The nose of our quadcopter's bottom plate slides along the ground after a bad landing, with up to the craft's 7.4 N on it. Shield its edge and the two screw heads under it.

Datum: the plate's underside, midway between those M3 screws, which are at x = ±13. The plate is 2.5 mm thick. Its front edge is 4.5 mm ahead of the screws, and its sides there are at x = ±17.4. Metal feet stand on the plate and overhang its front edge, so nothing may rise above the plate's top.

Each screw has a metal washer: a collar 4.8 mm across and 1.0 mm long against the plate, then a 7 mm flange. The screw's head ends 3.15 mm below the plate. The floor is 4 mm below the plate when the craft stands.

Keep open the plate's triangular window, 8 mm wide, from 1 to 5.7 mm behind the screws. Leave uncovered too the two vents beside and behind it, whose front corners are at x = ±7.2, 4 mm behind the screws. Make 2,000 a year.

Scraping and knocks call for something tough that gives way, so this is TPU, injection moulded.

It is 3.6 mm deep below the plate. That covers the screw heads at 3.15 mm by 0.45 mm, until the bumper wears that far, and stays 0.4 mm off the floor when the craft stands. A depth of 3.2 mm would cover them by only 0.05 mm, which is less than a TPU moulding varies and is soon scraped away; the heads would then drag on the ground. Front and sides slope inward toward the bottom, so that the nose rides over the ground.

A rim rises round the plate's edge to 2.3 mm, 0.2 mm under the overhanging feet. It fits the plate with 0.2 mm of clearance and is 1.8 mm thick in front and 2.7 mm at the sides.

At each screw a 7.2 mm recess leaves a floor 1.2 mm thick. The washer's collar is 1.0 mm long, so the flange squeezes the floor by 0.2 mm: enough to hold it, too little to make it creep away. The hole is 4.7 mm and grips the 4.8 mm collar. The window is cut straight through.

CAD program (CadQuery, mm):

```python
"""Front bumper. The origin is on the plate's underside, 70 mm behind the brief's datum; the nose points to -y and up is +z."""

import math
import cadquery as cq

CORNER = 0.8  # corner radius of the plate's window
GRIP = 0.1
POST_X = 13
NOSE_Y = -70


def flip_x(corners):
    return [(-x, y, *rest) for x, y, *rest in reversed(corners)]


def whole(half):
    return half + flip_x([c for c in half if c[0]])


def pair(x, y):
    return [(x, y), (-x, y)]


def rounded(corners, z=0):
    """The closed wire through the corners, each rounded to its radius."""
    points = [cq.Vector(*c[:2]) for c in corners]
    outline = cq.Workplane("XY", origin=(0, 0, z))
    for k, corner in enumerate(corners):
        point, radius = points[k], corner[2] if len(corner) > 2 else 0
        back, ahead = (points[k - 1] - point).normalized(), (points[(k + 1) % len(points)] - point).normalized()
        half = back.getAngle(ahead) / 2
        start = point + back * (radius / math.tan(half))
        end = point + ahead * (radius / math.tan(half))
        outline = outline.lineTo(start.x, start.y) if k else outline.moveTo(start.x, start.y)
        if radius:
            middle = point + (back + ahead).normalized() * (radius / math.sin(half) - radius)
            outline = outline.threePointArc((middle.x, middle.y), (end.x, end.y))
    return outline.close()


NOSE_SCREWS = pair(POST_X, NOSE_Y)
NOSE_HALF, NOSE_EAR = 15.5, 17.4
NOSE_END = [(6.8, -71.5, 1.5), (10, -74.5, 1.5), (15, -74.5, 2), (NOSE_EAR, -72, 2), (NOSE_EAR, -67, 2), (NOSE_HALF, -64.5, 1.5)]
NOSE_WINDOW = whole([(5.2, -69, CORNER), (0, -64, CORNER)])
CUP_WASHER_D = 7
COLLAR_D = 4.8  # the washer's collar: it reaches through the TPU, so that the screw clamps metal on the plate
BUMPER_T, BUMPER_RIM, BUMPER_FLOOR, HEAD_ROOM = 3.6, 2.3, 1.2, CUP_WASHER_D + 0.2  # the first leaves 0.45 to wear below the screw heads
BUMPER_BACK = [(17.3, -62, 2), (15, -62, 1.2), (14.2, -63, 1.2), (11.8, -63, 1.5), (7.3, -67.5, 1), (1.5, -61.8, 1.5)]
BUMPER_OUTLINE = whole([(6.5, -73.6, 1.5), (9.8, -76.5, 2), (16.2, -76.5, 2), (20.3, -72.3, 2), (20.3, -65.5, 2)] + BUMPER_BACK)
BUMPER_SOLE = whole([(6.5, -71.2, 1.5), (9.8, -74.1, 2), (16.2, -74.1, 2), (19.5, -70.7, 2), (19.5, -64.6, 2)] + BUMPER_BACK)
HOLDER_FIT = 0.2

nose = rounded(whole(NOSE_END + [(NOSE_HALF, -50)])).offset2D(HOLDER_FIT).extrude(BUMPER_RIM)
sole = cq.Solid.makeLoft([rounded(BUMPER_SOLE, -BUMPER_T).val(), rounded(BUMPER_OUTLINE).val()], True)
underside = cq.Workplane(cq.Plane(origin=(0, 0, -BUMPER_T), xDir=(-1, 0, 0), normal=(0, 0, -1)))

bumper = (
    cq.Workplane(obj=sole)
    .union(rounded(BUMPER_OUTLINE).extrude(BUMPER_RIM))
    .cut(nose)
    .cut(rounded(NOSE_WINDOW).extrude(-BUMPER_T))
    .copyWorkplane(underside)
    .pushPoints(NOSE_SCREWS)
    .cboreHole(COLLAR_D - GRIP, HEAD_ROOM, BUMPER_T - BUMPER_FLOOR)
)

result = bumper
```
